A tiller drive of four gears in a row needs an oil-tight housing on a gearbox's side; 300 a year. Origin is the input shaft, x rearward, z up, depth from the gearbox face. Locating rings, 51.9 mm across, stand 11 mm out at (0, 0) and (144.2, -90.0), each amid three M8 threads on a 35 mm radius, one of them straight above the ring's centre. Between the rings a bearing cap, 86 mm across at (87.8, -19.8), stands 13.3 mm out with its bolt heads. The input shaft passes through, and its sealed bearing in the gearbox keeps the two oils apart. Idler pins of 20 mm press in at (87.0, -28.5) and (144.2, -90.0); the output shaft's 52 × 15 mm bearing sits at (242.2, -103.8), 9 to 24 mm deep. A shift rod at (59.7, -75.7) stops against the floor at 26 mm. Gears reach 52.5, 45, 45 and 60 mm from their axes, between 26 and 69 mm deep, where a lid closes the housing. Each mesh passes 4.4 kN. The oil is separate and must be filled, drained and vented. Mud and rain reach the outside.

The gear row gives a long, shallow tub, which sand-cast iron forms in one piece with its bosses. Its side walls clear the gears by at least 5.5 mm and have 1.5° of draft; the floor lies 2 mm below the gears.

The tub stands on two round necks, 86 mm across, at the locating rings. They hold its floor 16 mm off the gearbox, 2.7 mm clear of the bearing cap's bolts. Bores of 52 mm in them fit the rings and put the gears in line with the input shaft. Six screws go in from inside, with their heads sunk below the gears, so the lid hides them from mud. Their holes let oil through to the necks' faces, so liquid gasket closes these joints all round each hole.

The floor is 8 mm thick. The wall is 11 mm, because ten M6 threads for the lid are cut into its rim. The bearing pocket, pin holes and rings' seats are bored to one set of coordinates, since their spacing sets the tooth contact.

Three openings surround the output shaft at a 53 mm radius: one level with it as filler and level mark, a drain below, and a breather above.

CAD program (FreeCAD, mm):

```python
"""Take-off case. x points rearward, y down and z away from the gearbox; the input shaft is at (375, -622) and the gearbox face at z = 140."""

import math
import FreeCAD as App
import Part
from FreeCAD import Vector


def polar(r, angle, about=(0, 0)):
    return about[0] + r * math.cos(math.radians(angle)), about[1] + r * math.sin(math.radians(angle))


def heading(a, b):
    return math.degrees(math.atan2(b[1] - a[1], b[0] - a[0]))


def meet(a, from_a, b, from_b):
    """The point at these distances from a and b, to the right of the line from a to b."""
    span = math.dist(a, b)
    return polar(from_a, heading(a, b) - math.degrees(math.acos((from_a ** 2 + span ** 2 - from_b ** 2) / (2 * from_a * span))), a)


def circle_of(r, count, start=0, about=(0, 0)):
    return [polar(r, start + 360 * k / count, about) for k in range(count)]


SEAT = 51.99
BEARING_W = 15
SPROCKET = (492, 312)
CHANGE_MODULE = 3
FINAL_MODULE = 4
CENTRAL, FINAL, TAKE_OFF_TEETH = (17, 49), (17, 47), (33, 28, 28, 38)  # the take-off: from the input shaft, through two idlers
INPUT = (375, 622)
STEER = polar(FINAL_MODULE * sum(FINAL) / 2, 115, SPROCKET)
RANGE = polar(FINAL_MODULE * sum(CENTRAL) / 2, 52, STEER)
TAKE_OFF_CENTRES, TAKE_OFF_SLOPE = [CHANGE_MODULE * sum(pair) / 2 for pair in zip(TAKE_OFF_TEETH, TAKE_OFF_TEETH[1:])], -8
SIDE_IDLERS = [meet(RANGE, TAKE_OFF_CENTRES[1], INPUT, TAKE_OFF_CENTRES[0]), RANGE]  # the first slides out of mesh to stop the take-off
TAKE_OFF, SIDE_RAIL = polar(TAKE_OFF_CENTRES[2], TAKE_OFF_SLOPE, RANGE), polar(54.5, 240, SIDE_IDLERS[0])
CASE_WALL = 8
CASE_FACE = 140
DRAFT = 1.5
CAP_D = 86
CAP_BOLTS = circle_of(35, 3, 90)
SIDE_FLOOR = 164
SIDE_SEAT = 166
SIDE_RIM = 209


def pierce(d, points, z0=-1, z1=60):
    """Holes along z."""
    return [Part.makeCylinder(d / 2, z1 - z0, Vector(*at, z0)) for at in points]


def boss(d, at, z0, z1, draft=3):
    """A cast boss that is d across at z1 and widens toward z0."""
    height = abs(z1 - z0)
    return Part.makeCone(d / 2 + height * math.tan(math.radians(draft)), d / 2, height, Vector(*at, z0), Vector(0, 0, z1 - z0))


def wrap_edges(wheels, grow=0, z=0):
    """The arcs and straights of a band round wheels (centre, radius), listed anticlockwise."""
    pairs = list(zip(wheels, [*wheels[1:], wheels[0]]))
    normals = [heading(a, b) - math.degrees(math.acos((ra - rb) / math.dist(a, b))) for (a, ra), (b, rb) in pairs]
    edges = []
    for ((a, ra), (b, rb)), on, off in zip(pairs, [normals[-1], *normals], normals):
        arc = [Vector(*polar(ra + grow, on + k * ((off - on) % 360) / 2, a), z) for k in range(3)]
        edges.append(Part.Arc(*arc).toShape())
        edges.append(Part.LineSegment(Vector(*polar(ra + grow, off, a), z), Vector(*polar(rb + grow, off, b), z)).toShape())
    return edges


def stations(wheels, count, grow=0, start=0.0):
    """Evenly spaced places along the band."""
    edges, places = wrap_edges(wheels, grow), []
    for k in range(count):
        left = (k + start) / count * sum(edge.Length for edge in edges)
        for edge in edges:
            if left <= edge.Length:
                at = edge.valueAt(edge.getParameterByLength(left))
                places.append((at.x, at.y))
                break
            left -= edge.Length
    return places


def drafted(wheels, grow, z0, z1, draft=DRAFT):
    """A cast body round the wheels: grown by grow at z1, and wider toward z0."""
    foot = Part.Wire(wrap_edges(wheels, grow + abs(z1 - z0) * math.tan(math.radians(draft)), z0))
    top = Part.Wire(wrap_edges(wheels, grow, z1))
    return Part.makeLoft([foot, top], True, True)


def moved(points, by):
    return [(x + by[0], y + by[1]) for x, y in points]


SIDE_PIN_D = 20


def from_right(*places):
    """Turns places given as (x, height) into the case's x and y, since its y points down."""
    return [(x, -z) for x, z in places]


SIDE_IN, SIDE_OUT, SIDE_SHIFT, *SIDE_PINS = from_right(INPUT, TAKE_OFF, SIDE_RAIL, *SIDE_IDLERS)
SIDE_ROOM = [(SIDE_IN, 58), (SIDE_OUT, 66), (SIDE_PINS[1], 58), (SIDE_SHIFT, 30)]
SIDE_WALL = 11
SIDE_BOLTS = stations(SIDE_ROOM, 10, SIDE_WALL / 2 + 0.5, 0.5)
SIDE_NECKS = [SIDE_IN, SIDE_PINS[1]]
SIDE_NECK_BOLTS, SIDE_NECK_SEAT = from_right(*moved(CAP_BOLTS, INPUT), *moved(CAP_BOLTS, RANGE)), SIDE_FLOOR - 7
*SIDE_PLUGS, SIDE_VENT = (polar(53, angle, SIDE_OUT) for angle in (0, 70, -80))  # its own oil bath: filler at the level, drain and breather


def take_off_casting():
    back = SIDE_FLOOR - CASE_WALL
    case = drafted(SIDE_ROOM, SIDE_WALL, SIDE_RIM, back)
    case = case.makeFillet(6, [e for e in case.Edges if abs(e.CenterOfMass.z - back) < 0.01])
    case = case.fuse([boss(d, at, back + 4, CASE_FACE) for d, places in ((CAP_D, SIDE_NECKS), (68, [SIDE_OUT]), (28, SIDE_PLUGS)) for at in places])
    case = case.cut(drafted(SIDE_ROOM, 0, SIDE_RIM + 1, SIDE_FLOOR))
    case = case.fuse([boss(d, at, SIDE_FLOOR - 1, SIDE_SEAT) for d, places in ((52, SIDE_PINS), (30, [SIDE_SHIFT])) for at in places])
    return case.removeSplitter()


def make_take_off_case():
    case = take_off_casting()
    case = case.cut(pierce(SEAT, [SIDE_OUT], SIDE_FLOOR - BEARING_W, SIDE_FLOOR) + pierce(SEAT, SIDE_NECKS, CASE_FACE, PILOT_END))
    case = case.cut(pierce(45, [SIDE_OUT], SIDE_FLOOR - BEARING_W - 2, SIDE_FLOOR) + pierce(45, [SIDE_IN], CASE_FACE, SIDE_FLOOR))
    case = case.cut(pierce(SIDE_PIN_D, SIDE_PINS, CASE_FACE, SIDE_SEAT) + pierce(16, [*SIDE_PLUGS, SIDE_VENT], CASE_FACE, SIDE_FLOOR) + pierce(9, SIDE_NECK_BOLTS, CASE_FACE, SIDE_FLOOR))
    case = case.cut(pierce(14, SIDE_NECK_BOLTS, SIDE_NECK_SEAT, SIDE_SEAT) + pierce(6, SIDE_BOLTS, SIDE_RIM - 15, SIDE_RIM))
    return case.removeSplitter()


PILOT_END = CASE_FACE + 11

result = make_take_off_case()
Part.show(result)
```
